- Covers the opening where a motor's encoder lead enters, and anchors that lead in poured resin. IP67.
- Datum: on the housing's flat pad, midway across it and 9.7 from its rear edge; x across the motor, y rearward, z outward.
- Pad: M2.5 threads, 4.8 deep, at (8.8, 5.6) and (-8.8, -5.6); a 1.9 hole, 2.6 deep, at (8.8, 2.3); a 13 x 6 cable opening centred on (0, 1).
- A rubber gasket, 1.5 thick, lies on the pad and should be squeezed by about a fifth.
- Lead: 5.8 in diameter, leaving midway between +x and -y. Its grommet is 7.6 outside over a sealing length of 3.4, then has an 8.4 flange.
- Room: y from -14 to 9.7, height 19.
- The lead must always point the same way.
- 100,000 a year.

The two screws lie diagonally, so the cap would also fit turned by half a turn, with its lead pointing the wrong way. A moulded peg of 1.6 in the pad's hole prevents that.

I mould the cap in glass-filled PBT, 24 x 19 x 11.5 with walls of 1.5. A slanted slide forms the lead's hole. The spout is 10.6 wide and its end wall is 3.4 thick, the grommet's sealing length. The hole of 7.2 squeezes the 7.6 rubber, and the flange stops inside.

Round the foot runs a skirt 0.9 wide, with a recess 1.2 deep behind it. The skirt lands on the pad when the 1.5 gasket has lost 0.3, so the screws can't crush the rubber.

The screw heads sit in corner notches at z = 8, where an M2.5 x 12 reaches 4 mm into the housing. A rounded rib in the hollow keys the resin.

The model, in CadQuery:

```python
"""Encoder cap."""

import math
import cadquery as cq

PLASTIC_DRAFT = 1
MOULD_R = 0.4
CAP_WALL, CAP_NOTCH_R, CAP_EDGE_R = 1.7, 3.1, 0.6
SKIRT_W = 0.9
SKIRT_H = 1.2
SIGNAL_CAP = (24, 19, 11.5)
SIGNAL_SEAT = 8
SIGNAL_CAP_R = 1.5
SIGNAL_SCREWS = ((8.8, 5.6), (-8.8, -5.6))
SPOUT_ANGLE, SPOUT_REACH, SPOUT_SHIFT, SPOUT_W, SPOUT_T = -45, 11.7, 1.4, 10.6, 3.4
SIGNAL_ENTRY_D = 7.2
SIGNAL_ENTRY_H = 5.6
CAP_PEG = (8.8, 2.3)
CAP_PEG_D = 1.6
CAP_PEG_L = 2
ANCHOR_RIB_R = 0.9
SIGNAL_RIB_X = -0.5
SCREWS = {2: (0.4, 4, 1.6, 2.4), 2.5: (0.45, 5, 2.1, 2.9), 3: (0.5, 5.6, 2.4, 3.4)}


def polar(r, angle):
    return r * math.cos(math.radians(angle)), r * math.sin(math.radians(angle))


SPOUT = cq.Plane.XY().rotated((0, 0, SPOUT_ANGLE))
SIGNAL_ENTRY = cq.Plane(
    origin=SPOUT.toWorldCoords((SPOUT_REACH, SPOUT_SHIFT, SIGNAL_ENTRY_H)),
    xDir=(0, 0, 1),
    normal=(*polar(-1, SPOUT_ANGLE), 0),
)


def locating_pin(d, length):
    """A moulded pin that stands on z = 0, with its lead-in."""
    return cq.Workplane().circle(d / 2).extrude(length).faces(">Z").chamfer(0.3)


def cap_outline(size, corner, inset):
    return (
        cq.Sketch()
        .rect(size[0] - 2 * inset, size[1] - 2 * inset)
        .reset()
        .vertices()
        .fillet(max(corner - inset, 0.6))
        .reset()
    )


def screw_notches(screws, radius):
    """Reliefs round a cap's screw heads, open to both sides of a corner."""
    centres = [(x + math.copysign(10 - radius, x), y + math.copysign(10 - radius, y)) for x, y in screws]
    return cq.Sketch().push(centres).rect(20, 20).reset().vertices().fillet(radius - 0.01).reset()


def signal_room():
    wall = CAP_WALL - 0.2
    outline = (
        cap_outline(SIGNAL_CAP, SIGNAL_CAP_R, wall)
        .push([polar(SPOUT_REACH - SPOUT_T + 10, SPOUT_ANGLE)])
        .rect(20, 40, angle=SPOUT_ANGLE, mode="s")
        .reset()
        .face(screw_notches(SIGNAL_SCREWS, CAP_NOTCH_R + 1.2), mode="s")
        .push([(SIGNAL_RIB_X, wall - SIGNAL_CAP[1] / 2)])
        .circle(ANCHOR_RIB_R, mode="s")
        .reset()
    )
    return (
        cq.Workplane()
        .placeSketch(outline)
        .extrude(SIGNAL_CAP[2] - wall, taper=PLASTIC_DRAFT / 2)
        .faces(">Z")
        .edges()
        .fillet(MOULD_R)
    )


def signal_gasket_outline():
    return (
        cap_outline(SIGNAL_CAP, SIGNAL_CAP_R, SKIRT_W)
        .push([polar(SPOUT_REACH - SKIRT_W + 10, SPOUT_ANGLE)])
        .rect(20, 40, angle=SPOUT_ANGLE, mode="s")
        .reset()
    )


height = SIGNAL_CAP[2]
cap = (
    cq.Workplane()
    .placeSketch(cap_outline(SIGNAL_CAP, SIGNAL_CAP_R, 0))
    .extrude(height, taper=PLASTIC_DRAFT)
    .faces(">Z")
    .edges()
    .fillet(CAP_EDGE_R)
)
cap = cap.cut(
    cq.Workplane(SPOUT).center(SPOUT_REACH - 1, 0).box(20, 40, height, centered=(False, True, False))
)
cap = cap.union(
    cq.Workplane(SPOUT)
    .center(SPOUT_REACH / 2, SPOUT_SHIFT)
    .rect(SPOUT_REACH, SPOUT_W)
    .extrude(height, taper=PLASTIC_DRAFT)
)
cap = cap.cut(
    cq.Workplane(origin=(0, 0, SIGNAL_SEAT))
    .placeSketch(screw_notches(SIGNAL_SCREWS, CAP_NOTCH_R))
    .extrude(height, taper=-PLASTIC_DRAFT)
)
cap = cap.cut(signal_room())
cap = cap.cut(cq.Workplane().placeSketch(signal_gasket_outline()).extrude(SKIRT_H))
cap = cap.union(
    locating_pin(CAP_PEG_D, SKIRT_H + CAP_PEG_L)
    .rotate((0, 0, 0), (1, 0, 0), 180)
    .translate((*CAP_PEG, SKIRT_H))
)
screw_hole = cq.Solid.makeCone(SCREWS[2.5][3] / 2 + 0.05, SCREWS[2.5][3] / 2 - 0.05, SIGNAL_SEAT)
cap = cap.cut(cq.Workplane().pushPoints(SIGNAL_SCREWS).eachpoint(lambda loc: screw_hole.moved(loc)))
cap = cap.cut(cq.Workplane(SIGNAL_ENTRY).circle(SIGNAL_ENTRY_D / 2).extrude(SPOUT_T + 0.5))

result = cap
```
